This link turns on a robot's vertical axis J1 and carries shoulder axis J2. Heights from the floor; x backward and y sideways from J1.

- J1 reducer below, face at 235: pilot 182, eight M10 on 203. Above it a 170 mm gear turns up to 275, then come an 85 mm bearing and a 62 mm seal round a fixed 50 mm tube.
- J1 motor, shaft down, 105 from J1 at 67.5°: pilot 110, four M8 on 145.
- J2 at x −130, height 450: reducer at y −68, pilot 190, sixteen M8 on 206; the same motor opposite at y 0. Peak 1,960 N m.
- J1 stop: tee 40 wide, 30 thick, inner face at y 121; up to 50 kN in a crash.
- J2 buffer block: tenon 28 × 40 × 10, 144 from J2, 30° behind straight down; 36 kN.
- On top: cable riser, two M6 on 98; guard; harness bracket; two M12 eyebolts.
- Zero setting: an 8 mm gauge pin along each axis, 128 behind J1 and 124 above J2.

Grease-tight. 300 yearly.

Two axes at right angles, two grease rooms and several lugs in one piece make a casting; at 300 a year, a sand casting. Ductile iron is chosen for the crash loads: the tee's slot is pried close to the gear room, and this iron yields where grey iron would crack.

The neck is 222 mm across and holds J1's stepped bore, cut in one direction so that reducer, bearing and seal share an axis. A core leaves stock all round it. From the neck rises the shoulder wall, 68 mm deep between its two J2 faces, with that grease room inside. The arm hangs to one side, so a slanted web runs along the wall's front edge and braces it against tilting.

The machined deck at height 300 takes the J1 motor, riser, guard and bracket on one level. The tee's slot is open at the side, so a bent tee can be drawn out. The two reducer bores, which O-rings enter, start with a 2 mm ramp; the motors' O-rings lie in shallow recesses round their pilots.

The part in build123d (millimetres):

```python
"""Turret."""

import functools
import math
from typing import NamedTuple
from build123d import *

class Bolts(NamedTuple):
    """Socket screws on a joint face: the heads bear at grip above it, the threads lie below it."""
    d: float
    length: float
    grip: float
    points: tuple

    @property
    def thread_depth(self):
        return math.ceil(self.length - self.grip + 2 * PITCH[self.d])

    @property
    def drill_depth(self):
        return self.thread_depth + 2 * PITCH[self.d]


class Servo(NamedTuple):
    """An AC servo: flange on z = 0, shaft downward. ends: where the stator, the brake and the encoder end."""
    square: float
    pilot: tuple
    shaft: tuple
    ends: tuple
    encoder_d: float
    bolts: Bolts
    sockets: tuple  # the mouths of the power and the encoder socket
    outs: tuple     # the ways their plugs come out
    socket: tuple   # a socket's width, height and length
    flutes: tuple = ()  # where they lie across the stator's sides
    band: float = 0     # how far the brake stands out from the stator


class Reducer(NamedTuple):
    """A reducer with its own output bearing: the case's flange stands on z = 0, and the output faces up. Pairs are (d, z)."""
    pilot: tuple
    flange: tuple
    body: tuple
    output: tuple
    bore: float
    case_bolts: Bolts
    output_bolts: Bolts


class Stop(NamedTuple):
    """A hard stop: a wedge with a buffer on each flank, in line with the path of what strikes it. A tenon takes the blow in shear."""
    radius: float  # of that path
    angle: float
    lead: float    # the angle from the wedge's middle to the striker's face as it touches
    reach: float   # from there back to the flank
    flank: tuple   # width, height, height of the buffer's axis
    tenon: tuple
    block_bolts: Bolts
    buffer_bolts: Bolts

    @property
    def middle(self):
        """Of a flank: how far to the side, and how far out from the axis."""
        (out, side), (back, further) = polar(self.radius, self.lead), polar(self.reach, self.lead)
        return side - back, out + further

    @property
    def buffer_seats(self):
        c, s = polar(1, self.lead)
        return [Plane((way * self.middle[0], 0, self.flank[2]), (s, way * c, 0), (way * c, -s, 0)) for way in (1, -1)]

    @property
    def plan(self):
        half = self.flank[0] / 2
        corners = [self.buffer_seats[0].from_local_coords(p) for p in ((-half, 0, 0), (half, 0, 0), (half, 0, -self.buffer_bolts.drill_depth))]
        return both_ends([(p.X, p.Y, 1) for p in corners])


def polar(r, angle):
    return r * math.cos(math.radians(angle)), r * math.sin(math.radians(angle))


def ring(d, count, start=0):
    return tuple(polar(d / 2, start + 360 * k / count) for k in range(count))


def grid(us, vs):
    return tuple((u, v) for u in us for v in vs)


def oblong(u0, u1, v0, v1, r=0):
    return [(u0, v0, r), (u1, v0, r), (u1, v1, r), (u0, v1, r)]


def centred(length, width, r=0):
    return oblong(-length / 2, length / 2, -width / 2, width / 2, r)


def both_sides(half):
    return [*half, *((u, -v, r) for u, v, r in half[::-1])]


def both_ends(half):
    return [*half, *((-u, v, r) for u, v, r in half[::-1])]


def top(z, x=0, y=0):
    return Plane((x, y, z), (1, 0, 0), (0, 0, 1))


def under(z, x=0, y=0):
    return Plane((x, y, z), (1, 0, 0), (0, 0, -1))


def near(y, x=0, z=0):
    return Plane((x, y, z), (1, 0, 0), (0, -1, 0))


def far(y, x=0, z=0):
    return Plane((x, y, z), (-1, 0, 0), (0, 1, 0))


def rear(x, y=0, z=0):
    return Plane((x, y, z), (0, 1, 0), (1, 0, 0))


def on(plane, u=0, v=0, w=0, turn=0, flip=False):
    """A plane shifted and turned within another; flip turns it over about its own x."""
    return Plane(plane.location * Location((u, v, w), (0, 0, turn)) * Location((0, 0, 0), (180 * flip, 0, 0)))


PITCH = {3: 0.5, 4: 0.7, 5: 0.8, 6: 1, 8: 1.25, 10: 1.5, 12: 1.75}
TAP_DRILL = {3: 2.5, 4: 3.3, 5: 4.2, 6: 5, 8: 6.8, 10: 8.5, 12: 10.2}
END_GAP = 0.5   # under a tenon or spigot, so that its shoulder bears
LEAD_IN = 0.5   # chamfer on seats, pilots and shaft ends
RAMP, RAMP_ANGLE = 2, 30  # the lead-in of a bore that an O-ring enters
DRAFT = 1.5
STOCK = 3       # on a casting's machined faces
GASKET_SET = 0.85
PLUG_D, PLUG_LENGTH = 8, 8  # grease plugs
PLUG = Bolts(PLUG_D, PLUG_LENGTH, 0, ((0, 0),))
SHOULDER_X, SHOULDER_Z = -130, 450
ZERO_D = {"J1": 8, "J2": 8, "J3": 6, "J4": 4, "J5": 6, "J6": 4}
ZERO_DEPTH = 6
J1_ZERO_R = 128
J2_ZERO_R = 124
SERVO_130 = Servo(130, (110, 5), (22, 40), (100, 138, 198), 80, Bolts(8, 20, 12, ring(145, 4, 45)), ((12, 81, 75), (6, 54, 168)), ((-1, 0, 0),) * 2, (30, 32, 30))
CYCLO_50C = Reducer((182, -10), (222, 24), (182, 40), (160, 49), 68, Bolts(10, 40, 24, ring(203, 8)), Bolts(10, 35, 18, ring(124, 9)))
CYCLO_80E = Reducer((190, -18), (222, 20), (190, 39), (160, 52), 40, Bolts(8, 35, 20, ring(206, 16)),
                    Bolts(10, 60, 43, tuple(polar(r, a + b) for a in (30, 150, 270) for r, b in ((57, -20), (57, 0), (57, 20), (40, 0)))))
MOTOR_RING_SEAT = (1.15, 2.1)
FIXTURE_D = 8
NECK_R, NECK_Z, RIM_R, RIM_Z, CROWN_R, CROWN_Z, DECK_TOP = 111, 235, 117, (266, 284), 101, 305, 300
LEDGE, LEDGE_Z = both_sides([(52, 100, 0), (146, 57, 8)]), (278, 300)
TURRET_FIXTURE = ((J1_ZERO_R, 0), (-128, 46), (-128, 80))  # the first is J1's zero hole
LIFTING_LUG = oblong(-176, -118, 535, 588, 8)
EYE_SEATS, EYE_BOLT, EYE_SPOT = [top(584, -157, -34), top(297, 128, 42)], Bolts(12, 20.5, 0, ((0, 0),)), (32, 5)  # for two DIN 580 eyebolts: it is lifted folded, with J2 20 degrees forward
WALL_Y, DISC_R = -68, 114
STOP_LUG = oblong(-60, -29, 292, 356, 8)  # under the J2 buffer block
WALL = [(-166, 268, 8), (-42, 268, 0), (-42, 450, 0), (-236, 450, 0), (-232, 410, 0)]
GUSSET_Y, GUSSET_T, WALL_BEVEL = 100, 14, 18
WALL_POCKET, WALL_POCKET_DEPTH = oblong(-150, -82, 310, 333, 10), 54
J1_MODULE, J1_PINION_TEETH, J1_WHEEL_TEETH, J1_MOTOR_ANGLE = 1.5, 29, 111, 67.5
J1_MOTOR_AT = polar(J1_MODULE * (J1_PINION_TEETH + J1_WHEEL_TEETH) / 2, J1_MOTOR_ANGLE)
J1_MOTOR_TURN = -6  # keeps its screws clear of the grease room
MOTOR_DECK = (-90, 116, 26, 165)  # x and y of the machined deck
J1_SEAT, J1_BORE = under(NECK_Z), [(CYCLO_50C.pilot[0], 12), (176, 45), (85, 55.5), (78, 56.5), (62, 61.5), (54, 72)]
J1_MOTOR_SEAT, J1_MOTOR_BORE = on(top(DECK_TOP), *J1_MOTOR_AT, turn=J1_MOTOR_TURN), [(SERVO_130.pilot[0], 6), (54, 54)]
J2_SEAT, J2_BORE = near(WALL_Y, SHOULDER_X, SHOULDER_Z), [(CYCLO_80E.pilot[0], 20)]
J2_ROOM = (172, 40, SERVO_130.pilot[0] - 2 * STOCK)  # the grease room's diameter and depth, and the motor's bore as cast
J2_MOTOR_SEAT, J2_MOTOR_BORE = far(0, SHOULDER_X, SHOULDER_Z), [(SERVO_130.pilot[0], 30)]
SUMP_X, SUMP_Y = -60, 158
TURRET_PLUGS = [(top(DECK_TOP, -52, 48), 24), (on(J2_MOTOR_SEAT, 0, 76), 32), (on(J2_MOTOR_SEAT, 0, -76), 32)]  # J1's grease inlet, J2's vent and inlet
RIM_PAD = near(-120, 0, sum(RIM_Z) / 2)
DOG_SEAT = far(121, 0, 267)
DOG_T = 30
DOG_W = 40
DOG_SLOT = oblong(-DOG_W / 2, DOG_W / 2, -45, 15, 5.5)
DOG_BOLTS = Bolts(8, 45, DOG_T, ((0, 0),))
HOOD_SEAT = top(DECK_TOP)
HOOD_BOLTS = Bolts(5, 25, 17, ((41, -66), (62, -66)))
RISER_SEAT = on(top(DECK_TOP), turn=-35)
RISER_FOOT_T = 14
RISER_BOLTS, RISER_FACE, RISER_SPOT = Bolts(6, 25, RISER_FOOT_T + GASKET_SET, ring(98, 2)), (88, 24), (38, 7)
BRACKET_SEAT = on(top(DECK_TOP), -34, 128, turn=90)
BRACKET_T = 6
BRACKET_BOLTS = Bolts(6, 16, BRACKET_T, grid((-12, 12), (38,)))
J2_BUFFER = (50, 30, 50)
J2_STOP = Stop(139, 300, 32, J2_BUFFER[2], (52, 39, 23), (28, 40, 10), Bolts(10, 55, 28, grid((0,), (-9, 11))), Bolts(6, 16, 6, grid((-14, 14), (0,))))
J2_BLOCK_SEAT = on(on(J2_SEAT, turn=J2_STOP.angle - 90), 0, J2_STOP.middle[1])
J2_BLOCK_ROOM, J2_BLOCK_ROOM_H = both_ends([(58, -6, 10), (58, 26, 10), (36, 32, 10)]), 36  # milled out of the crown
CUT, KEEP = Mode.SUBTRACT, Mode.INTERSECT


def outline(corners):
    """A face through corners (u, v, radius)."""
    marks = []
    for k, (u, v, r) in enumerate(corners):
        here = Vector(u, v)
        back, ahead = ((Vector(*corners[j % len(corners)][:2]) - here).normalized() for j in (k - 1, k + 1))
        half = math.radians(back.get_angle(ahead)) / 2
        marks.append([here + back * (r / math.tan(half)), here + (back + ahead).normalized() * (r / math.sin(half) - r), here + ahead * (r / math.tan(half))] if r else [here])
    for k in range(len(marks) - 1, -1, -1):  # two corners that meet are one arc
        if len(marks[k]) == len(marks[k - 1]) == 3 and (marks[k][0] - marks[k - 1][2]).length < 1e-6:
            marks[k - 1] = [marks[k - 1][0], marks[k][0], marks[k][2]]
            del marks[k]
    edges = []
    for this, following in zip(marks, marks[1:] + marks[:1]):
        if len(this) == 3:
            edges.append(Edge.make_three_point_arc(*this))
        if (following[0] - this[-1]).length > 1e-6:
            edges.append(Edge.make_line(this[-1], following[0]))
    face = Face(Wire(edges))
    return face if face.normal_at().Z > 0 else outline(corners[::-1])


def disc(r, u=0, v=0):
    return Face(Wire.make_circle(r, top(0, u, v)))


def prism(shape, plane, length, mode=Mode.ADD):
    """Extrudes a face, or a list of corners, from a plane."""
    face = outline(shape) if isinstance(shape, list) else shape
    return extrude(plane.location * face, amount=abs(length), dir=plane.z_dir * math.copysign(1, length), mode=mode)


def drafted_block(shape, plane, length, edge_r=0, angle=DRAFT):
    """An extrusion with a pattern's draft, and a radius round its far end."""
    face = outline(shape) if isinstance(shape, list) else shape
    with BuildPart() as lump:
        extrude(face, amount=abs(length))
        draft(lump.faces().filter_by(Plane.XY, reverse=True), Plane.XY, angle)
        if edge_r:
            fillet(lump.faces().sort_by(Axis.Z)[-1].edges(), edge_r)
    return plane.location * (lump.part if length > 0 else lump.part.mirror(Plane.XY))


def drafted(shape, plane, length, edge_r=0, mode=Mode.ADD, angle=DRAFT):
    return add(drafted_block(shape, plane, length, edge_r, angle), mode=mode)


def spun(corners, plane=Plane.XY, mode=Mode.ADD):
    """Revolves corners (r, z, radius) about a plane's z."""
    return revolve(plane.location * Plane.XZ.location * outline(corners), Axis(plane.origin, plane.z_dir), mode=mode)


def bored(plane, steps, ramp=False, seats=()):
    """A stepped bore (d, depth) under a seat, with a lead-in, or a ramp for an O-ring. The deeper steps in seats have a lead-in too."""
    line = [(0, 0)]
    for k, ((d, depth), start) in enumerate(zip(steps, [0, *(s[1] for s in steps)])):
        wide, deep = (RAMP * math.tan(math.radians(RAMP_ANGLE)), RAMP) if ramp and not k else (LEAD_IN, LEAD_IN)
        line += [(d / 2 + wide, -start), (d / 2, -start - deep)] if k in (0, *seats) else [(d / 2, -start)]
        line.append((d / 2, -depth))
    spun([(*p, 0) for p in [*line, (0, -steps[-1][1])]], plane, CUT)


def drilled(plane, points, d, depth):
    with Locations(plane), Locations(*points):
        Cylinder(d / 2, depth, align=(Align.CENTER, Align.CENTER, Align.MAX), mode=CUT)


def tapped(plane, bolts, through=0):
    """The threads of a screw pattern: blind, or through a wall of that thickness."""
    drilled(plane, bolts.points, bolts.d, through or bolts.thread_depth)
    if not through:
        drilled(plane, bolts.points, TAP_DRILL[bolts.d], bolts.drill_depth)


def grease_port(plane, depth):
    drilled(plane, PLUG.points, PLUG.d, PLUG.thread_depth)
    drilled(plane, PLUG.points, TAP_DRILL[PLUG.d], depth)


def motor_ring_seat(size):
    return size.pilot[0] + 2 * MOTOR_RING_SEAT[1], MOTOR_RING_SEAT[0]


def motor_mount(plane, bore, size):
    bored(plane, [motor_ring_seat(size), *bore])
    tapped(plane, size.bolts)


def spot_faced(plane, d, depth):
    drilled(plane.offset(depth), [(0, 0)], d, depth)


def zero_hole(plane, axis, depth=ZERO_DEPTH):
    drilled(plane, [(0, 0)], ZERO_D[axis], depth)


def faced(plane, shape=None, height=12):
    """Takes a casting's stock off a seat."""
    prism(shape or oblong(-900, 900, -900, 900), plane, height, CUT)


def mortise_sizes(size):
    """A tenon's pocket: outline and depth."""
    return centred(*size[:2], 6), size[2] + END_GAP


def mortise(plane, size):
    corners, depth = mortise_sizes(size)
    prism(corners, plane, -depth, CUT)


SLOPE = math.tan(math.radians(DRAFT))


@functools.cache
def turret_skin():
    """As moulded, parted on y = 0."""
    parting, wall = near(0), STOCK - WALL_Y
    (foot_x, foot_z, _), (knee_x, knee_z, _) = WALL[0], WALL[-1]
    slant = on(parting, foot_x, foot_z, turn=math.degrees(math.atan2(knee_z - foot_z, knee_x - foot_x))).location
    roofs = lambda low, high: [(y, z + way * SLOPE * abs(y), 0) for z, way, ys in ((low, 1, (-200, 0, 200)), (high, -1, (200, 0, -200))) for y in ys]
    with BuildPart() as skin:
        # neck, rim and crown
        spun([(0, 220, 0), (NECK_R, 220, 0), (NECK_R, RIM_Z[0] - 2, 0), (RIM_R, RIM_Z[0], 2), (RIM_R, RIM_Z[1], 3), (CROWN_R, RIM_Z[1] + 3, 3), (CROWN_R - 1, 320, 0), (0, 320, 0)])
        prism(roofs(NECK_Z - 5, CROWN_Z), rear(-200), 400, KEEP)
        # rear ledge, motor deck, the sump round the pinion, and the pad on the rim
        with BuildPart():
            prism(LEDGE, top(LEDGE_Z[0]), LEDGE_Z[1] - LEDGE_Z[0])
            prism(roofs(*LEDGE_Z), rear(-200), 400, KEEP)
        drafted(oblong(MOTOR_DECK[0], MOTOR_DECK[1], LEDGE_Z[0] - 5, CROWN_Z + 1.5, 7), parting, -MOTOR_DECK[3])
        drafted(oblong(SUMP_X, J1_MOTOR_AT[0] + 40, NECK_Z - 6, 290, 12), parting, -SUMP_Y)
        drafted(oblong(-36, 36, RIM_Z[0] - 5, RIM_Z[1] + 5, 6), parting, STOCK - RIM_PAD.origin.Y)
        # shoulder wall with its bevelled front edge, disc, and the lugs for the buffer block and for lifting
        with BuildPart():
            drafted(WALL, parting, wall)
            prism([(5, wall - WALL_BEVEL - 5, 0), (5, wall, 0), (-WALL_BEVEL, wall, 0)], Plane(slant * rear(-20).location), 200, CUT)
        for length in (wall, -STOCK):
            drafted(disc(DISC_R + 1, SHOULDER_X, SHOULDER_Z), parting, length)
        for lug in (STOP_LUG, LIFTING_LUG):
            drafted(lug, parting, wall)
        # front gusset and its floor
        drafted([(foot_x, foot_z, 8), (-60, foot_z, 0), (-60, foot_z + 22, 0), (foot_x + (knee_x - foot_x) * 22 / (knee_z - foot_z), foot_z + 22, 0)], parting, -GUSSET_Y)
        with BuildPart(mode=Mode.PRIVATE) as gusset:
            drafted(oblong(8, 165, -GUSSET_T - 4, -0.5), Plane.XY, -GUSSET_Y + 1)
            prism([(24, -GUSSET_Y, 0), (170, -GUSSET_Y, 0), (170, 1, 0), (116, 1, 0), (84, -72, 40)], near(50), 100, CUT)
        add(slant * gusset.part)
        # the J2 grease room, which the sand forms
        spun([(0, 4, 0), (J2_BORE[0][0] / 2 - 2, 4, 0), (J2_BORE[0][0] / 2 - 3, 2 - J2_BORE[0][1], 2), (J2_ROOM[0] / 2, 2 - J2_BORE[0][1], 0), (J2_ROOM[0] / 2 - 1, -J2_ROOM[1], 4),
              (J2_ROOM[2] / 2 + 1, -J2_ROOM[1], 0), (J2_ROOM[2] / 2, WALL_Y, 0), (J2_ROOM[2] / 2 + 0.2, WALL_Y - 4, 0), (0, WALL_Y - 4, 0)], J2_SEAT, CUT)
    return skin.part


def cored(plane, steps, mouth=8):
    """The core for a stepped bore, which leaves stock all round."""
    with BuildPart() as core:
        for k, (d, depth) in enumerate(steps):
            prism(disc(d / 2 - STOCK), plane.offset(mouth), -(mouth + depth + (STOCK if k == len(steps) - 1 else -STOCK)))
    return core.part


TURRET_FACES = {"neck": oblong(-125, 125, -SUMP_Y - 5, 125), "deck": oblong(-125, 125, MOTOR_DECK[2], 170), "hood": oblong(26, 110, -110, -50, 10),
                "pad": oblong(-40, 40, -18, 18), "shoulder": oblong(-140, 140, -144, 144), "wall": oblong(-140, 30, -215, 0), "motor": disc(94)}

with BuildPart() as turret:
    add(turret_skin())
    add(cored(J1_SEAT, J1_BORE), mode=CUT)
    drafted(WALL_POCKET, near(0), WALL_POCKET_DEPTH, 6, CUT)
    drilled(top(CROWN_Z), TURRET_FIXTURE, FIXTURE_D, 45)
    faced(J1_SEAT, TURRET_FACES["neck"])
    bored(J1_SEAT, J1_BORE, True, (2, 4))
    tapped(J1_SEAT, CYCLO_50C.case_bolts)
    for name in ("deck", "hood"):
        faced(HOOD_SEAT, TURRET_FACES[name])
    spot_faced(RISER_SEAT, *RISER_FACE)
    drilled(RISER_SEAT.offset(RISER_SPOT[1]), RISER_BOLTS.points, *RISER_SPOT)
    motor_mount(J1_MOTOR_SEAT, J1_MOTOR_BORE, SERVO_130)
    tapped(HOOD_SEAT, HOOD_BOLTS)
    tapped(BRACKET_SEAT, BRACKET_BOLTS)
    tapped(RISER_SEAT, RISER_BOLTS)
    for name in ("shoulder", "wall"):
        faced(J2_SEAT, TURRET_FACES[name], 6)
    bored(J2_SEAT, J2_BORE, True)
    tapped(J2_SEAT, CYCLO_80E.case_bolts)
    faced(J2_BLOCK_SEAT, J2_BLOCK_ROOM, J2_BLOCK_ROOM_H)
    mortise(J2_BLOCK_SEAT, J2_STOP.tenon)
    tapped(J2_BLOCK_SEAT, J2_STOP.block_bolts)
    zero_hole(on(J2_SEAT, 0, J2_ZERO_R), "J2", -WALL_Y)
    for eye in EYE_SEATS:
        spot_faced(eye, *EYE_SPOT)
        tapped(eye, EYE_BOLT)
    faced(RIM_PAD, TURRET_FACES["pad"])
    faced(DOG_SEAT, DOG_SLOT, MOTOR_DECK[3] - DOG_SEAT.origin.Y)
    tapped(DOG_SEAT, DOG_BOLTS)
    faced(J2_MOTOR_SEAT, TURRET_FACES["motor"])
    motor_mount(J2_MOTOR_SEAT, J2_MOTOR_BORE, SERVO_130)
    for port in TURRET_PLUGS:
        grease_port(*port)

result = turret.part
```
